In a toy spaceship's cockpit, the front instrument panel is one of two places that glow. A yellow lamp sits about 9 mm under it.

Take the centre of its seat as datum, x to port, y aft. The seat is the top of an opaque plinth, 9.8 mm wide and 15.8 mm long, with the rear port corner cut from (4.9, 4.0) to (2.6, 7.9). The window in it keeps the same shape, 1.3 mm further in all round. The panel must find its own place there and never come out, as a child can reach it when the canopy is open.

The shut canopy leaves 1.6 mm above the seat at the front corners and 1.9 mm at the middle of the front edge. Children should see controls on it, lit or unlit. 50,000 a year.

Translucent ABS spreads the lamp's light over the whole panel, and it bonds to an ABS plinth with solvent, so there is no clip to break and nothing a child can lift.

The plate is 1.2 mm thick, which leaves about 0.4 mm under the canopy at the front corners. It covers the full plinth, cut corner included, so it fits only one way round. Beneath it, a lip 1 mm deep and 0.9 mm thick stands 1.6 mm in from the edge. The window starts at 1.3 mm, so the lip drops in with about 0.3 mm to spare and places the panel while the solvent dries.

The controls are relief 0.3 mm high: two chevrons, four square buttons and three louvres. Moulded relief needs no printing and shows with the lamp off. Sides and lip are drafted, and everything draws straight out of an injection mould parted at the plate's underside.

The part in build123d (millimetres):

```python
"""Console panel."""

import math
from build123d import *

PANEL_T = 1.2
PANEL_LIP = 1.6
RELIEF = 0.3
LINE_W = 0.5
CONSOLE = [(4.9, -73.4), (4.9, -61.5), (2.6, -57.6), (-4.9, -57.6), (-4.9, -73.4)]
CONSOLE_Y = -65.5
GRILLE_PITCH = 1.2
CHEVRON_Y, CHEVRON_PITCH, CHEVRON_HALF = 1, 2.8, 3.8
BUTTON, BUTTON_PITCH, BUTTON_Y = 1.8, 5.6, (2.8, -6.2)
LOUVRE_AT, LOUVRE_L = (-1.4, 5.8), 5


def grown(points, by):
    """A polygon with every side moved out by the same amount."""
    turn = math.copysign(1, sum(a[0] * b[1] - b[0] * a[1] for a, b in zip(points, points[1:] + points[:1])))
    moved = []
    for before, at, after in zip(points[-1:] + points[:-1], points, points[1:] + points[:1]):
        n, m = (Vector(b[1] - a[1], a[0] - b[0]).normalized() * turn for a, b in ((before, at), (at, after)))
        shift = (n + m) * (by / (1 + n.dot(m)))
        moved.append((at[0] + shift.X, at[1] + shift.Y))
    return moved


def outline(points, radius=0.0):
    with BuildSketch() as sketch:
        with BuildLine():
            Polyline(*points, close=True)
        make_face()
        if radius:
            fillet(sketch.vertices(), radius)
    return sketch.sketch


def pad(points, z0, z1, draft=0.0, radius=0.0):
    """An outline drawn from z0 to z1, narrowing by the draft."""
    with BuildPart() as solid:
        if draft:
            lean = abs(z1 - z0) * math.tan(math.radians(draft))
            loft([Pos(Z=z0) * outline(points, radius), Pos(Z=z1) * outline(grown(points, -lean), radius)], ruled=True)
        else:
            extrude(Pos(Z=z0) * outline(points, radius), z1 - z0, dir=(0, 0, 1))
    return solid.part


def panel_plate(plan, middle):
    """A panel's plate about its middle, with the lip that locates it in its window."""
    plan = [(x, y - middle) for x, y in plan]
    with BuildPart() as plate:
        add(pad(plan, 0, PANEL_T, 2, 0.6))
        add(pad(grown(plan, -PANEL_LIP), 0, -1, 5, 0.6))
        add(pad(grown(plan, -PANEL_LIP - 0.9), -1, 0, 5, 0.4), mode=Mode.SUBTRACT)
    return plate.part


with BuildPart() as panel:
    add(panel_plate(CONSOLE, CONSOLE_Y))
    with BuildSketch(Plane.XY.offset(PANEL_T)):  # chevrons, buttons and louvres
        for y in (CHEVRON_Y, CHEVRON_Y - CHEVRON_PITCH):
            add(outline([(-CHEVRON_HALF, y), (0, y - 1.3), (CHEVRON_HALF, y), (CHEVRON_HALF, y - 0.9), (0, y - 2.2), (-CHEVRON_HALF, y - 0.9)]))
        with Locations(*[(0, y) for y in BUTTON_Y]), GridLocations(BUTTON_PITCH, 0, 2, 1):
            Rectangle(BUTTON, BUTTON)
        with Locations(LOUVRE_AT), GridLocations(0, GRILLE_PITCH, 1, 3):
            Rectangle(LOUVRE_L, LINE_W)
    extrude(amount=RELIEF)

result = panel.part
```
